Four thousand a year, please: the short axle on which a front wheel of a small robot car runs. It turns with the wheel.

Datum is the inboard face of the inner bearing, positive outward. Two 5 x 10 x 4 ball bearings occupy 0 to 4 and 26 to 30 mm. Their inner rings are 6.6 mm across outside. A hexagonal driver with a 5.1 mm bore sits from 30.4 to 37 mm and is keyed by a loose 2 x 10 mm cross pin at 32.4 mm. The wheel's hub lies between 37 and 40 mm. A flanged M4 lock nut, 5.8 mm high, clamps it from outside.

The axle must go in by hand from the inboard side, with no fitting force through the balls, and must not pull out outward.

The wheel's middle plane is at 36 mm. It sees 41 N radially in a rough landing, and 6 N sideways at the tyre's 33 mm radius in a bend.

A headed, stepped pin with a thread is a bar-turning job, and free-cutting steel suits it. Zinc plating keeps off rust.

The shank is 4.97 mm, so it slides through both 5 mm inner rings. The head, 6.5 mm across and 1.5 mm thick, stops it from inboard and touches only the inner ring. The shank ends at 36 mm. A relief 3 mm across and 1.5 mm wide gives the threading tool its run-out. The M4 thread then runs to 47 mm, 1.2 mm past the nut.

The cross hole is 2.05 mm, so the pin slides in by hand.

In a landing the cross hole sees 41 × 3.6 = 148 N mm on about 4.7 mm³, or 31 MPa. If the relief carried the whole side load, 6 × 33 = 198 N mm on 2.65 mm³ would give 75 MPa. Both are far below this steel's yield.

The model, in FreeCAD:

```python
"""Stub axle."""

import FreeCAD as App
import Part
from FreeCAD import Vector

TRACK = 156
M4 = 4
HUB_FLOOR = 1  # floor of the hexagon socket
HEX_END_Y = TRACK / 2 + HUB_FLOOR
LEAD_IN = 0.3
KINGPIN_Y = 50
KNUCKLE_IN = -8
BEARING_BORE = 5
AXLE_HEAD_D, AXLE_HEAD_H = 6.5, 1.5
AXLE_D = BEARING_BORE - 0.03  # slides through both bearings by hand, so that no force passes through their balls
AXLE_SHANK_L, AXLE_THREAD_L = 36, 11
AXLE_RELIEF_D, AXLE_RELIEF_W = 3, 1.5
AXLE_Y = KINGPIN_Y + KNUCKLE_IN
FRONT_HEX_L = 6.6
HEX_SLOT_DEPTH = 3
CROSS_PIN_D, CROSS_PIN_L = 2, 10  # ISO 2338
CROSS_PIN_HOLE = CROSS_PIN_D + 0.05  # the pin slides in; the wheel nut clamps the hexagon on it, and the rim's socket shuts it in
CROSS_PIN_Y = HEX_END_Y - FRONT_HEX_L + HEX_SLOT_DEPTH - CROSS_PIN_D / 2


def turned(*points):
    """A profile of (radius, height), ready to revolve about z."""
    corners = [Vector(r, 0, z) for r, z in points]
    return Part.Face(Part.makePolygon(corners + corners[:1]))


def stub_axle_profile():
    """Radius and height from the head's rim to the tip."""
    shank, end, neck = AXLE_D / 2, AXLE_SHANK_L + AXLE_THREAD_L, AXLE_SHANK_L + AXLE_RELIEF_W
    return [(AXLE_HEAD_D / 2, -AXLE_HEAD_H), (AXLE_HEAD_D / 2, 0), (shank, 0), (shank, AXLE_SHANK_L - LEAD_IN), (shank - LEAD_IN, AXLE_SHANK_L),
            (AXLE_RELIEF_D / 2, AXLE_SHANK_L), (AXLE_RELIEF_D / 2, neck), (M4 / 2, neck), (M4 / 2, end - 0.5), (M4 / 2 - 0.5, end)]


profile = stub_axle_profile()
axle = turned((0, profile[0][1]), *profile, (0, profile[-1][1])).revolve(Vector(0, 0, 0), Vector(0, 0, 1), 360)
cross_hole = Part.makeCylinder(CROSS_PIN_HOLE / 2, CROSS_PIN_L, Vector(-CROSS_PIN_L / 2, 0, CROSS_PIN_Y - AXLE_Y), Vector(1, 0, 0))

result = axle.cut(cross_hole)
Part.show(result)
```
